- Covers and holds a depth camera at the nose of an indoor quadcopter.
- Datum: centre of the base, x right, y forward, z up.
- Base: a flat shelf, 110 x 14 mm, which closes the underside. Two M3 screws come up through it at (±16, −3) and stand 4 mm proud.
- Camera: 101.6 x 3.8 x 9.6 mm, 8 g, standing on the shelf and looking forward. Lenses of 5.5 mm at x = −35, −22, 12 and 35, z = 4.8.
- Two foam pads, 10 x 3.5 x 2 mm, press the camera down at x = ±40; they want about 30 % squeeze.
- A 10 mm ribbon leaves backward at x = 5, 6 mm up.
- The camera gives off 1.6 W.
- A knock on the craft reaches 9 g, so the camera pushes with 0.7 N.
- Yearly need: 200.

The load is tiny; what matters is a snug pocket and clear sight. The hood is printed in PA12 with 1.5 mm walls, since the pocket, windows and slots would need a costly mould with side cores.

The camera's pocket has 0.2 mm of play on each side and lies right behind the front wall. It is 11 mm high, which leaves 1.4 mm for the 2 mm foam, a squeeze of 30 %. Four 6.5 mm windows leave 0.5 mm round each lens.

Behind the pocket the hood is hollow, apart from two blocks 8 mm wide. They take pressed-in M3 inserts in holes 4 mm across and 5.5 mm deep, so the screws hold shelf and hood together.

A slot 12 mm wide and 8 mm high lets the ribbon out. Four openings of 10 x 5 mm at the back let the heat out. The top edges are rounded by 1 mm.

The part in CadQuery (millimetres):

```python
"""Camera hood. Open underneath, where the shelf shuts it."""

import cadquery as cq

CORNER_R = 2
HOOD_L = 110
HOOD_W = 14
HOOD_H = 12.5
PRINT_WALL = 1.5
HOOD_SCREW_X, HOOD_SCREW_DY = 16, -3
DEPTH_L, DEPTH_T, DEPTH_H, PRINT_PLAY = 101.6, 3.8, 9.6, 0.2
LENS_XS = [-35, -22, 12, 35]
LENS_WINDOW_D = 6.5
RIBBON_W, RIBBON_SLOT_H, HOOD_VENT_L, HOOD_VENT_H = 12, 8, 10, 5
DEPTH_RIBBON_X = 5
INSERT_D = 4
INSERT_HOLE_L = 5.5
BOSS_D = 8
FOAM_ROOM = 1.4
HOOD_VENT_XS = [-43, -28, 28, 43]
UP = (True, True, False)
DEPTH_DY = HOOD_W / 2 - PRINT_WALL - PRINT_PLAY - DEPTH_T / 2

inside = HOOD_H - PRINT_WALL
back, wall = PRINT_WALL - HOOD_W / 2, DEPTH_DY - DEPTH_T / 2 - PRINT_PLAY - PRINT_WALL
screws = [(-HOOD_SCREW_X, HOOD_SCREW_DY), (HOOD_SCREW_X, HOOD_SCREW_DY)]
slot_y = DEPTH_DY - HOOD_W / 2

hood = (
    cq.Workplane("XY")
    .box(HOOD_L, HOOD_W, HOOD_H, centered=UP)
    .edges("|Z")
    .fillet(CORNER_R)
    .faces(">Z")
    .edges()
    .fillet(1)
)

camera = (
    cq.Workplane("XY")
    .center(0, DEPTH_DY)
    .box(DEPTH_L + 2 * PRINT_PLAY, DEPTH_T + 2 * PRINT_PLAY, DEPTH_H + FOAM_ROOM, centered=UP)
)

bosses = cq.Workplane("XY").pushPoints(screws).rect(BOSS_D, HOOD_W).extrude(inside)
cavity = (
    cq.Workplane("XY")
    .center(0, (back + wall) / 2)
    .rect(HOOD_L - 2 * PRINT_WALL, wall - back)
    .extrude(inside)
    .cut(bosses)
)

ribbon = (
    cq.Workplane("XY")
    .center(DEPTH_RIBBON_X, slot_y)
    .box(RIBBON_W, HOOD_W, RIBBON_SLOT_H, centered=UP)
)

# the camera's heat leaves at the back
vents = (
    cq.Workplane("XY")
    .pushPoints([(x, slot_y) for x in HOOD_VENT_XS])
    .box(HOOD_VENT_L, HOOD_W, HOOD_VENT_H, centered=UP)
)

inserts = cq.Workplane("XY").pushPoints(screws).circle(INSERT_D / 2).extrude(INSERT_HOLE_L)

lenses = (
    cq.Workplane("XZ", origin=(0, DEPTH_DY, 0))
    .pushPoints([(x, DEPTH_H / 2) for x in LENS_XS])
    .circle(LENS_WINDOW_D / 2)
    .extrude(-HOOD_W)
)

result = hood.cut(camera).cut(cavity).cut(ribbon).cut(vents).cut(inserts).cut(lenses)
```
